One spring shape has to snap both the worm and the knife of a folding corkscrew open and shut. Two lie side by side in a 3.1 mm gap, so we need 400,000 a year.

Take the eye pin, 3.2 mm across, as origin, x toward the belly and y toward the head. A second 3.2 mm pin at (0.2, 17.8) backs the spring up. The worm pivots at (14.2, 45.5); shut, its tang shows the spring a flat facing the back, tilted 8° headward. The knife pivots at (4.3, −32), with a flat facing the belly, tilted 28° headward. Both flats lie 3.5 mm from their pivots, and the corners that pass in opening reach 4.4 mm. The spring's tail end is also the knife's open stop. Open, the knife shows a flat tilted 22° and, square to it, a shoulder 3.3 mm tailward of the pivot, which lands on that end; a hard cut turns it there with 1.4 N·m.

The pair should press each shut tang with at least 40 N and never exceed 170 N. It should also urge each tool against its shut stop. Greased, but damp.

The worm's arm sets the size. From the backing pin to the tang it is 30 mm long, and it tapers from 3.66 mm deep to 1.8 mm. One 1.5 mm leaf gives about 49 N/mm. Drawn 0.6 mm into the tang, the pair presses with about 59 N; the corner adds 0.9 mm and brings it to 148 N. At the root each leaf then sees 74 × 30/3.35 ≈ 660 MPa, and 14 mm from the tang, where it is 2.4 mm deep, 74 × 14/1.46 ≈ 710 MPa. Stainless 420 tempered to 46 HRC yields at about 1,250 MPa.

The knife's arm is drawn 0.65 mm into its tang. Even at the 170 N limit, 85 N a leaf, it sees 85 × 12.4/1.08 ≈ 980 MPa at its worst, 12.4 mm from the tang. As the open knife's stop, its end takes 1.4 N·m at about 4 mm: 350 N, or 175 N a leaf. That squeezes the arm with about 65 MPa and, near the eye, 4 mm off the load's line, bends it with 175 × 4/2.2 ≈ 320 MPa, so it holds. The bearing faces are tilted 12° and 24°, each 4° away from its flat, so the spring turns both tools onto their shut stops.

The leaf is blanked soft in its free shape, with no bends, then hardened, tempered and tumbled smooth. Its narrowest arm is 1.2 thicknesses, which an ordinary die can cut. The eye is 3.3 mm, and the tips are rounded to 0.5 mm. Forces remain to be tried on samples.

CAD program (CadQuery, mm):

```python
"""Leaf spring, drawn free. The brief's origin, the eye, lies at (-3.3, 41) here; x and y run the same way."""

import math

import cadquery as cq

WORM_AT = (10.9, 86.5, 0)
KNIFE_AT = (1, 9, 0)
PLAY = 0.1
JOURNAL_D = 3.2
CAM = 3.5
LEAF_T, LEAF_TIP, LEAF_END, LEAF_W, TIP_CORNER = 1.5, 1.8, 3.3, 3.4, 0.5
WORM_PRELOAD, KNIFE_PRELOAD, WORM_ARM_LEAN, KNIFE_ARM_LEAN, FULCRUM, EYE_AT = 0.6, 0.65, 12, 24, 30, (-3.3, 41)


def seat(at, angle, reach):
    return cq.Location(at) * cq.Location((0, 0, 0), (0, 0, 1), angle) * cq.Location((reach, 0, 0))


WORM_SEAT = seat(WORM_AT, 180 - WORM_ARM_LEAN, CAM - WORM_PRELOAD)
KNIFE_SEAT = seat(KNIFE_AT, KNIFE_ARM_LEAN, CAM - KNIFE_PRELOAD)
ARM_END = [(0, -LEAF_END, TIP_CORNER), (LEAF_TIP, -LEAF_END, TIP_CORNER)]
WORM_ARM, KNIFE_ARM = [*ARM_END, (LEAF_TIP, 8, 40), (LEAF_W, FULCRUM - 2, 20), (LEAF_W, FULCRUM + 2, 20)], [(0, 11, 12), *ARM_END, (2, 11, 12)]  # about their seats
LEAF_BACK = [(-1.9, 46.8, 4), (-6.8, 43, 3.5), (-6.8, 39, 3.5), (-3, 35.8, 6), (-2.4, 26, 20)]
LEAF_BELLY = [(0, 26.5, 20), (0.1, 36, 30), (0.2, 48.5, 30)]


def placed(location, corners):
    return [(*(location * cq.Location((x, y, 0))).toTuple()[0][:2], r) for x, y, r in corners]


def rounded(corners):
    """Closed outline through the corners (x, y, radius), each rounded to its own radius."""
    points = [cq.Vector(x, y, 0) for x, y, _ in corners]
    arcs = []
    for i, (_, _, r) in enumerate(corners):
        corner = points[i]
        back = (points[i - 1] - corner).normalized()
        ahead = (points[(i + 1) % len(points)] - corner).normalized()
        half = back.getAngle(ahead) / 2
        run = r / math.tan(half)
        middle = corner + (back + ahead).normalized() * (r / math.sin(half) - r)
        arcs.append((corner + back * run, middle, corner + ahead * run))

    outline = cq.Workplane("XY").moveTo(arcs[-1][2].x, arcs[-1][2].y)
    for start, middle, end in arcs:
        outline = outline.lineTo(start.x, start.y).threePointArc((middle.x, middle.y), (end.x, end.y))
    return outline.close()


leaf = (
    rounded([*placed(WORM_SEAT, WORM_ARM), *LEAF_BACK, *placed(KNIFE_SEAT, KNIFE_ARM), *LEAF_BELLY])
    .moveTo(*EYE_AT)
    .circle((JOURNAL_D + PLAY) / 2)
    .extrude(LEAF_T)
)

result = leaf
```
